Between a pool cleaner's outlet pipe and its hose sits a coupling that a hand can take off without tools. Stations start at the top face of two opposite catches on the 37 mm pipe; the catches reach a radius of 21.2 mm, have undersides at −4.7 raked by 15 degrees, and the pipe ends at +34. The hose's cuff enters down to +64, is about 41 mm across and has two lugs out to a radius of 21.9 mm at +83 to +88, which lock with a 45 degree turn. Its flange comes down at +96.4 with up to 53 N. A guard ring turns freely on the outside from +50 to +95; its hub's bore is 46.9 mm at the tightest, with a lip of 44.4 mm at the top, and it must not carry the flange's load. A pull of 60 N must not part the joint. 60,000 a year, in chlorine and sun.

Two rocker latches do the holding. Each hooks up to 2.4 mm under a catch, raked to match, so a pull draws it further in. A web 2 mm thick and 11 mm wide is the hinge. Freeing the hook turns it by 0.107 rad, which takes about 340 N mm; on a tail some 12 mm long that is a pinch of 28 N. PP stands this bending. Notches rest on the catches, which stop and key the coupling.

The upper bore tapers to grip the cuff, with two grooves and windows for the lugs. Outside, a 46.4 mm sleeve carries the ring above a shoulder. A thin rim, 43.8 mm across, reaches through the ring's lip to +96.4 and takes the flange's 53 N, so the ring stays free.

Flutes give grip. A split injection mould forms latches and windows, and one core draws out toward the hose.

CAD program (build123d, mm):

```python
"""Quick connector. Its two latches let go when their tails are pinched.

The brief's station 0, the top face of the catches, is z = 209 here; +z points to the hose.
"""

import math
from build123d import *

PIPE_TOP = 243
CATCH = [(16.8, 205.5), (21.6, 204.2), (21.6, 207.4), (20, 209), (16.8, 209)]  # x, station: a lug for each latch, undercut by 15 degrees; it also stops and keys the connector
COLLAR_Z, HUB_Z, SLEEVE_TOP, HUB_TOP = 202.5, 259, 302, 305
HOSE_SEAT, HOSE_SEAT_R = HUB_TOP + 0.4, 21.9  # a rim on the sleeve reaches through the guard ring's lip, and bears the hose that the suction draws in
HOSE_SEAT_GAP = [[(19, -22)], [(26, -22)], [(26, 32)], [(19, 32)]]  # radius, degrees: the rim is open over each lug's way in
CONNECTOR_BORE = [(18.62, COLLAR_Z), (19, 244), (20.3, 251), (20.8, SLEEVE_TOP - 2), (20.85, HOSE_SEAT - 0.8), (21.15, HOSE_SEAT)]
LOCK_WINDOW, LOCK_TURN = (12.6, 291.5, 297), -45  # the hose's twist lock: width, stations; degrees to unlock
LOCK_WAY = [[(19, -21)], [(22.05, -13), (22.05, 0), (22.05, 13)], [(21.45, 19), (21.45, 24.5), (21.45, 30)], [(19, 30)]]  # radius, degrees: a lug's way in, and the ridge it clicks over
SLEEVE_R = 23.2
COLLAR_FLUTES, COLLAR_WINDOWS = (-36, -12, 12, 36), (5, 7.2, 3.6, 218.5)  # angles; count a side, pitch, size, station
LATCH = [[(18.8, 203.9)], [(21, 200.6)], [(25.6, 200.6), (27.8, 208), (29, 223), (28.6, 235), (27.6, 240)], [(25, 240), (24.8, 227), (23.7, 212), (22.5, 203.6)], [(18.8, 204.6)]]  # its hook is raked as the catch is, so that a pull draws it in
LATCH_PLAN = [[(5.5, 200), (8.6, 212), (9.5, 225), (8.6, 236), (6, 241)]]
LATCH_PIVOT, LATCH_WEB, LATCH_FLAT = 227, 2, 21.8  # the web's station and thickness, and the flat that it stands on


def outline(runs, grow=0.0):
    """A closed wire: a curve through each run of points, straight between runs; grown outward."""
    ring = [p for run in runs for p in run]
    ring = [Vector(p) for p, q in zip(ring, ring[1:] + ring[:1]) if p != q]
    hand = math.copysign(1, sum(a.cross(b).Z for a, b in zip(ring, ring[1:] + ring[:1])))
    moved = {}
    for a, b, c in zip(ring[-1:] + ring, ring, ring[1:] + ring[:1]):
        m, n = ((q - p).normalized().cross(Vector(0, 0, hand)) for p, q in ((a, b), (b, c)))
        moved[b.X, b.Y] = b + (m + n) * (grow / max(1 + m.dot(n), 0.3))
    edges = []
    for run, after in zip(runs, runs[1:] + runs[:1]):
        points = [moved[p] for p in run]
        if len(run) > 1:
            edges.append(Edge.make_spline(points) if len(run) > 2 else Edge.make_line(*points))
        if run[-1] != after[0]:
            edges.append(Edge.make_line(points[-1], moved[after[0]]))
    return Wire(edges)


def corners(points):
    return [[p] for p in points]


def both(runs):
    """The right half of an outline with its mirror image; curves run on through the middle."""
    left = [[(-x, y) for x, y in run[::-1]] for run in runs[::-1]]
    runs = list(runs)
    if runs[-1][-1][0] == 0:
        runs[-1] = runs[-1] + left.pop(0)[1:]
    if runs[0][0][0] == 0:
        runs[0] = left.pop()[:-1] + runs[0]
    return runs + left


def prism(runs, plane, *levels):
    """An outline on a plane, drawn through levels (height, growth): a wall with draft."""
    return Solid.make_loft([plane.offset(h) * outline(runs, grow) for h, grow in levels], ruled=True)


def turned(runs, grow=0.0):
    """An outline of (radius, station) turned about z."""
    return Solid.revolve(Face(Plane.XZ * outline(runs, grow)), 360, Axis.Z)


def drafted(runs, grow):
    """An outline of (x, station) run across a split mould, and grown toward both its halves."""
    return prism(runs, Plane.XZ, (-30, 2 * grow), (0, 0), (30, 2 * grow))


def plug(profile):
    """A solid of revolution out to a profile of (radius, station)."""
    return turned(corners([(0, profile[0][1]), *profile, (0, profile[-1][1])]))


def cone(d0, d1, z0, z1, y=0):
    return Pos(0, y) * plug([(d0 / 2, z0), (d1 / 2, z1)])


def box(x0, x1, y0, y1):
    return corners([(x0, y0), (x1, y0), (x1, y1), (x0, y1)])


def pair(shapes):
    """Shapes of the right side, and their images on the left."""
    return [*shapes, *(s.mirror(Plane.YZ) for s in shapes)]


def polar(runs):
    """Runs of (radius, degrees from +y) as runs of (x, y)."""
    return [[(-r * math.sin(math.radians(a)), r * math.cos(math.radians(a))) for r, a in run] for run in runs]


def lock_ways():
    """Two grooves down the socket, for the hose's lugs."""
    way = prism(polar(LOCK_WAY), Plane.XY, (LOCK_WINDOW[1] - 0.4, 0), (SLEEVE_TOP + 1, 0.12))
    gap = prism(polar(HOSE_SEAT_GAP), Plane.XY, (SLEEVE_TOP, 0), (HOSE_SEAT + 1, 0.2))
    return [Rot(0, 0, LOCK_TURN + side) * (way + gap) for side in (0, 180)]


def latch_bay():
    """The flat behind a latch, and the notch that takes the pipe's catch."""
    x, top = CATCH[-1]
    return drafted(corners([(x - 0.2, COLLAR_Z - 1), (x - 0.2, top + 0.1), (LATCH_FLAT, top + 0.1), (LATCH_FLAT, PIPE_TOP - 3), (25, PIPE_TOP + 2), (25, COLLAR_Z - 1)]), 0.2)


def latch():
    """A rocker on a web that bends."""
    side = Solid.make_loft([Plane.XZ.offset(y) * outline(LATCH, grow) for y, grow in ((-10, -0.25), (0, 0), (10, -0.25))], ruled=True)
    web = prism(box(LATCH_FLAT - 1, 26.6, LATCH_PIVOT - LATCH_WEB / 2, LATCH_PIVOT + LATCH_WEB / 2), Plane.XZ, (-5.5, -0.1), (0, 0), (5.5, -0.1))
    return (side & Solid.extrude(Face(Plane.YZ * outline(both(LATCH_PLAN))), (40, 0, 0))) + web


count, pitch, size, station = COLLAR_WINDOWS
with BuildPart() as connector:
    with BuildSketch(Plane.XZ):
        with BuildLine():
            Polyline((SLEEVE_R - 0.3, SLEEVE_TOP), (HOSE_SEAT_R, SLEEVE_TOP), (HOSE_SEAT_R - 0.06, HOSE_SEAT), *CONNECTOR_BORE[::-1], (21.8, COLLAR_Z + 0.4), (23.2, COLLAR_Z + 5), (23.8, station - 1.6), (22.6, station - 1.3), (23, HUB_Z - 14))
            Spline((23, HUB_Z - 14), (25, HUB_Z - 9), (25.9, HUB_Z - 0.25))
            Polyline((25.9, HUB_Z - 0.25), (SLEEVE_R, HUB_Z + 0.05), (SLEEVE_R, SLEEVE_TOP - 0.6), (SLEEVE_R - 0.3, SLEEVE_TOP))
        make_face()
    revolve(axis=Axis.Z)
    for side in (90, 270):
        with Locations([Rot(0, 0, side + a) * Pos(27.2, 0, (COLLAR_Z + station) / 2 - 1.1) for a in COLLAR_FLUTES]):
            Cylinder(5, station - COLLAR_Z, mode=Mode.SUBTRACT)
        with Locations([Rot(0, 0, side + a) * Pos(33.6, 0, HUB_Z - 6.5) for a in (-45, -15, 15, 45)]):
            Sphere(10, mode=Mode.SUBTRACT)
    xs = [(k - (count - 1) / 2) * pitch for k in range(count)]
    windows = [prism(box(x - size / 2, x + size / 2, station - 0.6, station + size - 0.6), Plane.XZ, (-30, 0.3), (0, -0.2), (30, 0.3)) for x in xs]
    add(Compound(windows) - cone(40.4, 40.4, station - 10, station + 10), mode=Mode.SUBTRACT)
    width, low, high = LOCK_WINDOW
    add(prism(box(-width / 2, width / 2, low, high), Plane.XZ, (-30, 0.1), (0, -0.2), (30, 0.1)), mode=Mode.SUBTRACT)
    add([*lock_ways(), *pair([latch_bay()])], mode=Mode.SUBTRACT)
    add(pair([latch()]))

result = connector.part
```
